Ninety table tennis balls, 40 mm across, tend to bridge in a round hopper of 113 mm inside radius, and this piece must keep them moving towards the feeder's wheel, which carries it round at up to 30 rpm. It sits on a hexagon spindle on that wheel, 31 mm tall, 10.65 mm across flats at the foot and 10.0 mm at the top, where an M4 screw with a 12 mm washer holds it; measured from the wheel's top, a fixed guard on one side reaches up to 18 mm from radius 16 to 76, and to 25 mm at the hopper's wall. Children may reach in while it turns, and the drive behind it gives up to 1 N m; 20,000 are made a year.

With 1 N m behind it, a stiff stirrer could hurt a hand or jam against a packed pile. It therefore has to bend, and I mould it in one piece from TPU of 85 Shore A.

Three arms taper from about 7 to 5 mm. Bending one 20 mm at its tip takes 3EIδ/L³ = 3 × 30 × 68 × 20 / 72³ = 0.3 N. They reach 78 mm out, which leaves 35 mm to the wall, less than a ball, so no column of balls can stand out of reach.

The arms' axes meet 23.5 mm above the wheel and rise at 21°, which takes them over the guard with about 8 mm to spare at its inner end.

The hub is 17 mm across and as tall as the spindle. Its hexagon bore follows the spindle's taper with 0.2 mm of play, and the washer overlaps its top edge.

The model, in build123d:

```python
"""Stirring finger."""

from functools import cache
from math import cos, radians, tan
from build123d import *

WALL = 2
DRAFT, FINE_DRAFT = 1, 0.6  # on walls; on core pins, ribs and seats
ROOT_R = WALL / 4
PLAY = 0.2
FLOOR_Z = 245
ROTOR_HUB_H = 30
ROTOR_HUB_Z = FLOOR_Z + 1.5
ROTOR_TOP = ROTOR_HUB_Z + ROTOR_HUB_H + WALL
SPINDLE = 10
SPINDLE_H = 31
FINGERS, FINGER_D, FINGER_TIP_D, FINGER_Z, FINGER_REACH, FINGER_RISE = 3, 7, 5, 302, 76, 21
FINGER_HUB, FINGER_WAIST = 17, 2.5  # the hub is widest so far above the point at which the arms meet


def prism(outline, root, tip, draft=DRAFT, mode=Mode.ADD, tip_r=0):
    """An outline drawn along Z: true to size at its root and narrower toward its tip, whose edges may be rounded."""
    face = outline.face().moved(Pos(0, 0, root))
    face = face if (tip - root) * face.normal_at().Z > 0 else -face
    solid = Solid.extrude_taper(face, (0, 0, tip - root), draft) if draft else Solid.extrude(face, (0, 0, tip - root))
    if tip_r:
        solid = solid.fillet(tip_r, level(solid.edges(), tip))
    add(solid, mode=mode)


def level(edges, z):
    """Those of the edges that lie at a height."""
    return edges.filter_by_position(Axis.Z, z - 0.01, z + 0.01)


def turned(*points, arc=360, start=0, mode=Mode.ADD):
    """An outline of (radius, height) corners, revolved about Z. A third number rounds its corner."""
    with BuildSketch(Plane.XZ.rotated((0, 0, start))) as outline:
        Polygon(*(corner[:2] for corner in points), align=None)
        for r, z, blend in (corner for corner in points if len(corner) == 3):
            fillet(outline.vertices().sort_by_distance((r, z, 0))[0], blend)
    revolve(outline.sketch, Axis.Z, arc, mode=mode)


def prong(root_d, tip_d, length):
    """A tapered, round-ended finger along Z."""
    with BuildPart() as finger:
        with BuildSketch(Plane.XZ):
            with BuildLine():
                side = Line((root_d / 2, 0), (tip_d / 2, length))
                end = TangentArc(side @ 1, (0, length + tip_d / 2 - 0.1), tangent=side % 1)
                Polyline(end @ 1, (0, 0), side @ 0)
            make_face()
        revolve(axis=Axis.Z)
    return finger.part


def hexagon(across, corner=0, turn=30):
    with BuildSketch() as outline:
        RegularPolygon(across / 2, 6, major_radius=False, rotation=turn)
        if corner:
            fillet(outline.vertices(), corner)
    return outline.sketch


@cache
def make_stirring_finger():
    """Three soft arms, one over each of the three pockets in the feeder's wheel. They pass above the fixed guard, and bend back from a packed pile or a hand.
    The origin is where the arms' axes meet, 23.5 mm above the wheel's top."""
    foot = ROTOR_TOP - FINGER_Z
    top, socket = foot + SPINDLE_H, SPINDLE + PLAY + 2 * SPINDLE_H * tan(radians(FINE_DRAFT))
    arm = prong(FINGER_D + 0.2, FINGER_TIP_D, FINGER_REACH / cos(radians(FINGER_RISE)))
    with BuildPart() as finger:
        turned((0, foot), (FINGER_HUB / 2 - 0.3, foot), (FINGER_HUB / 2, FINGER_WAIST), (FINGER_HUB / 2 - 0.1, top), (0, top))
        with PolarLocations(0, FINGERS), Locations(Rot(90 - FINGER_RISE, 0, 0)):
            add(arm)
        prism(hexagon(socket), foot, top, FINE_DRAFT, Mode.SUBTRACT)
        chamfer(finger.faces().sort_by(Axis.Z)[0].inner_wires()[0].edges(), ROOT_R)  # clears the spindle's root
    return finger.part


result = make_stirring_finger()
```
